This part carries the front end of an underwater robot's battery pod, which weighs about 5 kg and hangs beneath a 25.4 mm square slotted crossbar. The pod's end cap has a blind socket, 10.5 mm wide and 6 mm deep, that faces forward; its axis lies 72.7 mm below the crossbar's axis, and the cap's face is 0.9 mm behind the plane of the crossbar's front face. To change the battery, the pod is drawn 14 mm backwards, off this support. The crossbar's front face is free, with a slot at mid-height that takes M6 nuts. Count on 77 N at the socket, downward or sideways, when the robot is set down hard. It is handled with bare hands in pool water. One a year.

A flat plate on the crossbar's front face comes 0.9 mm ahead of the cap, so no bend is needed. The pin is simply an M6 cap screw with its 10 mm head in the socket, and the plate is tapped for it. I place the thread 72.45 mm below the bar's axis, so that the socket's roof rests on the head.

A sideways shove is the worst load: 77 N × 72.45 mm = 5.6 N m. Two 6.6 mm holes 30 mm apart turn that into 186 N at each M6 screw. The plate is 50 mm wide at the bar and tapers to a 12 mm radius round the pin.

Sheet 5 mm thick gives the M6 thread five turns. The outline is laser-cut in 5052-H32, then the plate is tapped, tumbled to take the edges off for bare hands, and anodised.

The model, in build123d:

```python
"""Pod hanger. The origin lies on the crossbar's front face, at mid-height and midway between the two screws; y points up and z ahead."""

import math
from functools import cache
from build123d import *

BAR = 25.4  # 10-series slotted bar
HALF = BAR / 2
CLEAR = {3: 3.4, 4: 4.5, 5: 5.5, 6: 6.6, 8: 9}  # clearance holes
POD_SQUARE = 120
HANGER_WIDE, HANGER_T, HANGER_PITCH, HANGER_EYE = 50, 5, 30, 12  # a plate on the bow crossbar carries the pod's far end on a pin
HANGER_PIN = 10  # the head of an M6 screw
CAP_SOCKET = (10.5, 6)
HANGER_SCREWS = [(-HANGER_PITCH / 2, 0), (HANGER_PITCH / 2, 0)]
HANGER_PIN_AT = (0, (CAP_SOCKET[0] - HANGER_PIN) / 2 - POD_SQUARE / 2 - HALF)  # the roof of the cap's socket lies on the pin


@cache
def hanger_blank():
    with BuildSketch() as blank:
        with Locations((HALF - HANGER_WIDE / 2, 0), (HANGER_WIDE / 2 - HALF, 0)):
            Circle(HALF)
        with Locations(HANGER_PIN_AT):
            Circle(HANGER_EYE)
        (x, y), span = (HANGER_WIDE / 2 - HALF, 0), math.hypot(HANGER_WIDE / 2 - HALF, HANGER_PIN_AT[1])
        lean = math.atan2(HANGER_PIN_AT[1], -x) + math.acos((HALF - HANGER_EYE) / span)  # of the flanks, which touch both rounds
        side = [(HANGER_EYE * math.cos(lean), HANGER_PIN_AT[1] + HANGER_EYE * math.sin(lean)), (x + HALF * math.cos(lean), y + HALF * math.sin(lean)), (x, HALF)]
        Polygon(*side, *[(-u, v) for u, v in side[::-1]], align=None)
        with Locations(*HANGER_SCREWS):
            Circle(CLEAR[6] / 2, mode=Mode.SUBTRACT)
    return blank.sketch


with BuildPart() as hanger:
    extrude(hanger_blank(), HANGER_T)
    with Locations(HANGER_PIN_AT):
        Hole(3)

result = hanger.part
```
